- Foot pedal that locks both wheels of a twin-wheel caster. Pressed down to brake, lifted by a toe to release.
- Datum: pedal pivot (M5 bolt) and the caster's mid-plane. "Back" is away from the swivel.
- It bolts against one side of a 5 mm lug centred on the mid-plane.
- A fixed 10 mm peg, 27 mm back and 20 mm below the pivot with the pedal up, limits the swing to 12°.
- Wheel axle: 8 mm back, 71 mm down. Each wheel has 25 pointed teeth, from 32 to 44 mm radius, lying 21 to 29.5 mm from the mid-plane.
- With the brake on, a sprung leaf on the body holds an 11 mm round bar 43.5 mm from the axle, 38.5° above level.
- Load: 130 N along the tooth circle at each wheel, when somebody pushes the parked table with 300 N.
- Quantity: 40,000 a year.

One moulding in PA6-GF30 has to take the foot, find the gap between the teeth and hold the wheels.

A 4 mm blade hangs on the bolt. A slot in it runs over the fixed peg and ends the 12° swing both ways, so the foot's force goes into the peg and not into the teeth. The tread along its top edge is 32 mm wide.

The 11 mm cross bar snaps past the leaf. It is cored to a 3 mm wall and ends 19.3 mm from the mid-plane. Beyond it a stub on each side reaches 28.5 mm, which puts 7.5 mm of it between the teeth. The stubs are 5.2 mm wide at the blade and pointed, so they turn a wheel to the next gap and do not land on a tooth. Draft narrows the stub farther from the blade to 4.7 mm at the bar's end. With 130 N acting about 5.5 mm out from the bar, its modulus of 16 mm³ there gives 45 MPa, under half of the 110 MPa or so at which the moist material breaks.

The part in OpenSCAD (millimetres):

```openscad
/*
Brake pedal. A blade with a tread and a cross bar; pressed down, the bar's two pointed stubs turn the wheels to the next gap and go in between their teeth.

Drawn with the pedal up: X back, Y up, Z along the axle. The origin is on the pivot's axis in the middle of the blade, 4.5 mm (PEDAL_Z) from the caster's mid-plane.
*/

$fn = 96;

WALL = 3;
TRAIL = 32;
WHEEL_R = 70;
PEDAL_AT = [24, 141];
PEDAL_PEG = [27, -20];
PEDAL_PEG_D = 10;
PEDAL_SWING = 12;
BRAKE_LEAN = 38.5;
STUB_TIP = 32.6;
STUB_W = 5.2;
STUB_END = 28.5;
BAR_AT = 43.5;
BAR_D = 11;
BAR_END = 19.3;
LUG_HALF = 2.5;
BLADE_T = 4;
PEDAL_Z = LUG_HALF + BLADE_T / 2;

SIDES = [-1, 1];
flank = [[STUB_TIP + 4.5, STUB_W / 2], [STUB_TIP + 8, STUB_W / 2]];
eps = 0.01;

// Centre of the circle through three points.
function arc_centre(a, b, c) =
    let (p = b - a, q = c - a)
    a + [q.y * (p * p) - p.y * (q * q), p.x * (q * q) - q.x * (p * p)] / (2 * cross(p, q));

// A moulded hole that opens with draft from its narrowest place.
module cored(d, depth) {
    r = d / 2;
    wide = d / 2 + 0.01 * depth;
    rotate_extrude()
        polygon([[0, -depth], [wide, -depth], [r, 0], [wide, depth], [0, depth]]);
}

// from the axle out through the pressed pedal's stubs
module brake_line() {
    translate([TRAIL, WHEEL_R, 0]) rotate(BRAKE_LEAN) children();
}

module released() {
    rotate(PEDAL_SWING) translate([-PEDAL_AT.x, -PEDAL_AT.y, 0]) brake_line() children();
}

// A round pin that narrows upwards by the taper angle.
module drafted_pin(r, h, taper) {
    cylinder(h = h, r1 = r, r2 = r - h * tan(taper));
}

module blade() {
    linear_extrude(height = BLADE_T, center = true)
        difference() {
            polygon([
                [-8, -7], [11, -24], [40, -36.5], [53, -33], [57, -20],
                [73, -18], [75, -14], [36, 6], [-8, 10]
            ]);
            circle(r = 2.65);
            // slot for the peg, along the pedal's swing
            hull()
                for (a = [0, PEDAL_SWING])
                    rotate(a) translate(PEDAL_PEG) circle(d = PEDAL_PEG_D + 0.1);
        }
}

module tread(h, taper = 0.6) {
    front = [-7, 10.5];
    back = [76, -14];
    centre = arc_centre(front, [36, 6.5], back);
    r = norm(front - centre);
    w = 3.6 / 2;
    w_end = w - h * tan(taper);
    a_front = atan2(front.y - centre.y, front.x - centre.x);
    a_back = atan2(back.y - centre.y, back.x - centre.x);

    translate([centre.x, centre.y, 0]) {
        rotate(a_back)
            rotate_extrude(angle = a_front - a_back, $fn = 720)
                polygon([[r - w, 0], [r + w, 0], [r + w_end, h], [r - w_end, h]]);
        // rounded ends
        for (a = [a_front, a_back])
            rotate(a) translate([r, 0, 0]) drafted_pin(w, h, taper);
    }
}

module stub_outline() {
    polygon([
        [STUB_TIP, 0],
        [flank[0].x, -flank[0].y],
        [flank[1].x, -flank[1].y],
        flank[1],
        flank[0]
    ]);
}

module stub(h, taper = 0.55) {
    hull() {
        linear_extrude(height = eps) stub_outline();
        translate([0, 0, h - eps])
            linear_extrude(height = eps)
                offset(delta = -h * tan(taper)) stub_outline();
    }
}

module pedal() {
    difference() {
        union() {
            blade();
            for (side = SIDES)
                mirror([0, 0, side < 0 ? 1 : 0]) {
                    tread(16 - side * PEDAL_Z);
                    released() {
                        translate([BAR_AT, 0, 0])
                            drafted_pin(BAR_D / 2, BAR_END - side * PEDAL_Z, 0.6);
                        stub(STUB_END - side * PEDAL_Z);
                    }
                }
        }
        released()
            translate([BAR_AT, 0, 0])
                cored(BAR_D - 2 * WALL, STUB_END);
    }
}

pedal();
```
